Four legs carry a spraying drone on the ground, and in the air its tank hangs on them. Each needs a fitting at its top, 800 a year in all.

Datum: the point where the leg's axis meets the underside of the body's flat deck, x outward. The leg is an 18 mm glass-fibre tube to h9, with a 1.5 mm wall, and leans 17.5° from the vertical with its foot outward. The deck has M3 clearance holes at x = −9 and 11, y = ±12, reached from above. Directly under the deck lies a 2.1 mm body shell with an opening of 44 × 36 mm, centred on x = 1.5.

At full thrust the leg pulls down with about 110 N. A hard landing pushes it up with up to 500 N. Dealers must be able to swap a leg with hand tools, and drilling the tube would weaken it.

With no hole allowed in the leg, the pull has to be held by friction. The seat is 18.05 mm, close on an h9 tube, and one M3 screw at 1.3 N m gives about 2.2 kN of preload. Even at a friction of 0.15 the two halves hold 2 × 0.15 × 2.2 = 0.66 kN against 0.11; a pull test should confirm it. For the grip to reach the tube, the saw cut runs on through the flange, which would otherwise hold the sleeve open. The landing push needs no friction: the leg stands on the floor of its 25 mm deep seat.

It is milled from 6061. The flange is cut at 17.5° to the bore, so it lies flat on the deck while the leg leans. About 40 × 33 mm there, it passes through the shell's opening and has room for four threads round the leg. The sleeve is 23 mm outside, which leaves a 2.5 mm wall that flexes enough to close.

CAD program (CadQuery, mm):

```python
"""Leg socket. The origin is the brief's datum, but z runs up the leg, so that the deck's underside lies LEAN degrees off the XY plane."""

import math
import cadquery as cq

LUG_HALF, LUG_REACH, LUG_SCREW, LUG_SEAT, LUG_FILLET, SLIT, SAW_D, SAW_DEPTH = 7, 8, 4.2, 4, 3.2, 1, 50, 4.5
LEAN = 17.5
LEG_D = 18
FITTING_D = 23
SOCKET_FLANGE, SOCKET_LENGTH, SOCKET_PINCH = 9, 34, 27
SOCKET_SEAT, SOCKET_SLIT = LEG_D + 0.05, SOCKET_LENGTH + SAW_D / 2  # a close seat for the h9 leg, slit on through the flange: its screw, at 1.3 N m, holds the tank in flight
SOCKET_SCREWS = [(x, y) for x in (-9, 11) for y in (-12, 12)]


def lugged(diameter, length):
    """A sleeve with a lug that blends into it."""
    r = diameter / 2
    lug = cq.Workplane("XY").box(r + LUG_REACH, 2 * LUG_HALF, length, centered=(False, True, False))
    return (
        cq.Workplane("XY")
        .circle(r)
        .extrude(length)
        .union(lug)
        .edges("|Z")
        .edges("<X")
        .fillet(LUG_FILLET)
        .edges("|Z and >X")
        .fillet(1)
    )


def pinch(body, mouth, diameter, station, slit_to):
    """M3 pinch screw and the saw cut of a sleeve with its mouth at the given z; the head lies toward +y."""
    x, z = diameter / 2 + LUG_SCREW, mouth + station
    head = cq.Workplane("ZX", origin=(x, LUG_SEAT, z)).circle(6 / 2).extrude(diameter / 2 - LUG_SEAT)
    clearance = cq.Workplane("ZX", origin=(x, 0, z)).circle(3.4 / 2).extrude(LUG_HALF)
    thread = cq.Workplane("ZX", origin=(x, 0, z)).circle(3 / 2).extrude(-LUG_HALF - 2)
    saw = (
        cq.Workplane("XZ", origin=(0, 0, mouth))
        .center(diameter / 2 - SAW_DEPTH + SAW_D / 2, slit_to - SAW_D)
        .slot2D(2 * SAW_D, SAW_D, 90)
        .extrude(SLIT / 2, both=True)
    )
    return body.cut(head).cut(clearance).cut(thread).cut(saw)


# the level plane, as a leg sees it
lean = math.radians(LEAN)
LEVEL = cq.Plane(
    origin=(0, 0, 0),
    xDir=(math.cos(lean), 0, -math.sin(lean)),
    normal=(math.sin(lean), 0, math.cos(lean)),
)

flange = (
    cq.Workplane("XY", origin=(1, 0, -SOCKET_FLANGE))
    .rect(38, 33)
    .extrude(2 * SOCKET_FLANGE)
    .edges("|Z")
    .fillet(3)
    .cut(cq.Workplane(LEVEL).rect(100, 100).extrude(50))
)

# a bore for the leg, with a lead-in
sleeve = (
    lugged(FITTING_D, SOCKET_LENGTH - SOCKET_FLANGE)
    .cut(cq.Workplane("XY").circle(SOCKET_SEAT / 2).extrude(SOCKET_LENGTH - SOCKET_FLANGE))
    .edges(cq.selectors.NearestToPointSelector((0, 0, 0)))
    .chamfer(0.4)
    .translate((0, 0, -SOCKET_LENGTH))
)

screws = cq.Workplane(LEVEL).pushPoints(SOCKET_SCREWS).circle(3 / 2).extrude(-13.5)

piece = flange.union(sleeve).cut(screws)
result = pinch(piece, -SOCKET_LENGTH, FITTING_D, SOCKET_LENGTH - SOCKET_PINCH, SOCKET_SLIT)
```
